The outer end of a positioner's arm needs a piece that closes the slide, supports the tail of its feed screw, acts as the travel stop, and carries the probe holder's mount.

Datum: the screw's axis at the end face of the arm; y points toward the carriage.

- Arm: 30 mm wide, from y = −10. M3 threads at (±11, −6); 2 mm dowels stand 2 mm proud at (±6.8, −5.3).
- A plain bush, 5 mm across and 4 mm long, sits on the axis.
- The holder's mount has a shank 15 mm long along y, with a 90° ridge, its tip cut flat 1.6 mm wide, that rises 4.8 mm into the block. One M4 hand screw at y = −5.5 draws it in, parallel to the arm.
- The carriage's end face, from y = −3 to 5.5, strikes the block when a knob is forced: up to 1.4 kN, pulling it off the arm.
- The holder twists the mount with up to 0.8 N m.
- At most 16 mm may be added to the arm's length.
- Wiped with alcohol. 150 a year.

The stop load decides the fixing. It acts at about y = 1, so the block pries on its back edge, which the bevel brings in to y = −9.6: 1.4 kN × 10.6 / 3.6 = 4.1 kN on two M3 screws, or about 410 MPa, which needs A2-70 screws or better. Their heads are sunk so that 4 mm of brass lies under them.

The block is milled from C360 brass and nickel plated. It measures 31 × 15 × 13 mm, and reaches y = 5, where the carriage meets it. A 90° notch, 5.6 mm deep, runs across the outer face. The shank seats on the two flanks, with its ridge 0.8 mm clear of the bottom, so one screw both clamps it and keeps it square against the 0.8 N m.

The 13 mm thickness holds the bush and the notch one behind the other: below the 4 mm bush seat and its 0.5 mm of drill room, 2.9 mm remains to the notch, or 1.5 mm under the point of a 118° drill. The M4 thread runs right through beside the bush, with 1 mm of wall between them. All outer edges have a 0.4 mm bevel.

The part in build123d (millimetres):

```python
"""End block. Closes the arm; the attachment lies in its V notch."""

from typing import NamedTuple
from build123d import *

LEAD_IN = 0.3
BEVEL = 0.4  # on the outer edges of the block
PITCH = {1.6: 0.35, 2: 0.4, 2.5: 0.45, 3: 0.5, 4: 0.7, 5: 0.5, 6: 1, 8: 1}  # ISO metric coarse, but fine for M5 and M8
REAM_STOCK, REAM_ROOM = 0.2, 0.5
CLEARANCE = {2: 2.2, 2.5: 2.7, 3: 3.2, 4: 4.3}  # ISO 273 fine
CAP_SEAT = {2.5: 4.8, 3: 5.8, 4: 7.4}  # counterbores for ISO 4762
DOWEL_D, DOWEL_L, DOWEL_PROUD = 2, 6, 2  # ISO 2338, shut in at both ends
CAP_D = 2.5
CAP_GRIP = 3.1
END_SCREW = 3
END_GRIP = 4
LOCK_D = 5
BODY_BACK = -10
INNER_PAIR, OUTER_PAIR = (6.8, -5.3), (11, -6)  # dowels and screws in the end of the arm
BUSH_D = 5
BUSH_L = 4
BLOCK_W, BLOCK_T, BLOCK_FACE, NOTCH = 31, 13, 5, 5.6
MOUNT_SCREW_Y = -5.5
MOUNT_D = 4
DOWN = (0, 0, -1)
UP = (0, 0, 1)
HANGING = (Align.CENTER, Align.CENTER, Align.MAX)
CUT = Mode.SUBTRACT


class Holes(NamedTuple):
    """Like holes that run from their mouths along one direction. kind: drilled, reamed or tapped; seat: diameter and depth of a counterbore; thread: how deep the mouth is widened to LOCK_D, which this part doesn't use."""

    kind: str
    d: float
    depth: float
    mouths: list
    along: tuple
    through: bool = False
    seat: tuple = ()
    sink: float = 0
    thread: float = 0

    @property
    def core(self):
        """Diameter of the drill."""
        return round(self.d - PITCH[self.d], 2) if self.kind == "tapped" else round(self.d - REAM_STOCK, 1) if self.kind == "reamed" else self.d

    @property
    def drilled(self):
        """How deep the drill goes at its full diameter."""
        return self.depth + (0 if self.through or self.kind == "drilled" else REAM_ROOM if self.kind == "reamed" else 1.5 * PITCH[self.d])

    @property
    def mouth_d(self):
        return self.sink or (round(self.d + 2 * LEAD_IN, 1) if self.kind == "reamed" else 0)

    def places(self, sunk=0):
        """A place at each mouth, or so far below it, with z pointing out of the hole."""
        return [facing(Vector(at) + Vector(self.along).normalized() * sunk, -Vector(self.along)) for at in self.mouths]


def facing(at, way):
    return Plane(origin=at, z_dir=way).location


def pair(at, z):
    return [(-at[0], at[1], z), (at[0], at[1], z)]


def dowel_holes(mouths, along, tight):
    """An m6 dowel is pressed into the H7 hole of one piece and slips into the other."""
    return Holes("reamed", DOWEL_D, DOWEL_L - DOWEL_PROUD, mouths, along) if tight else Holes("reamed", DOWEL_D + 0.03, DOWEL_PROUD + 0.2, mouths, along)


def cap_holes(mouths, along, thickness, d=CAP_D, grip=CAP_GRIP):
    return Holes("drilled", CLEARANCE[d], thickness, mouths, along, True, (CAP_SEAT[d], thickness - grip))


def drill(table):
    """Cuts a piece's holes into the part that is being built."""
    for holes in table.values():
        with Locations(*holes.places()):
            Cylinder(holes.d / 2, holes.depth, align=HANGING, mode=CUT)
            if holes.drilled > holes.depth:
                Cylinder(holes.core / 2, holes.drilled, align=HANGING, mode=CUT)
            if holes.seat:
                Cylinder(holes.seat[0] / 2, holes.seat[1], align=HANGING, mode=CUT)
            if holes.thread:
                Cylinder(LOCK_D / 2, holes.thread, align=HANGING, mode=CUT)
            if holes.mouth_d:
                Cone(holes.core / 2, holes.mouth_d / 2, (holes.mouth_d - holes.core) / 2, align=HANGING, mode=CUT)


def field(x0, x1, y0, y1, radius=0):
    with BuildSketch() as sketch:
        with Locations(((x0 + x1) / 2, (y0 + y1) / 2)):
            Rectangle(abs(x1 - x0), abs(y1 - y0))
        if radius:
            fillet(sketch.vertices(), radius)
    return sketch.sketch


def bevelled_block(x0, x1, y0, y1, thickness):
    """Hangs from z = 0, with all its edges bevelled."""
    with BuildPart() as block:
        with BuildSketch() as outline:
            add(field(x0, x1, y0, y1))
            chamfer(outline.vertices(), BEVEL)
        extrude(amount=-thickness)
        chamfer(block.faces().filter_by(Axis.Z).edges(), BEVEL)
    return block.part


TAIL_HOLES = {"bush": Holes("reamed", BUSH_D, BUSH_L, [(0, 0, 0)], DOWN), "dowels": dowel_holes(pair(INNER_PAIR, 0), DOWN, False)}
BLOCK_HOLES = {**TAIL_HOLES, "screws": cap_holes(pair(OUTER_PAIR, -BLOCK_T), UP, BLOCK_T, END_SCREW, END_GRIP), "attachment": Holes("tapped", MOUNT_D, BLOCK_T - NOTCH + MOUNT_D / 2, [(0, MOUNT_SCREW_Y, 0)], DOWN, True)}

with BuildPart() as block:
    add(bevelled_block(-BLOCK_W / 2, BLOCK_W / 2, BODY_BACK, BLOCK_FACE, BLOCK_T))
    with BuildSketch(Plane.XZ):
        with Locations((0, -BLOCK_T)):
            RegularPolygon(NOTCH, 4)
    extrude(amount=BLOCK_W, both=True, mode=CUT)
    drill(BLOCK_HOLES)

result = block.part
```
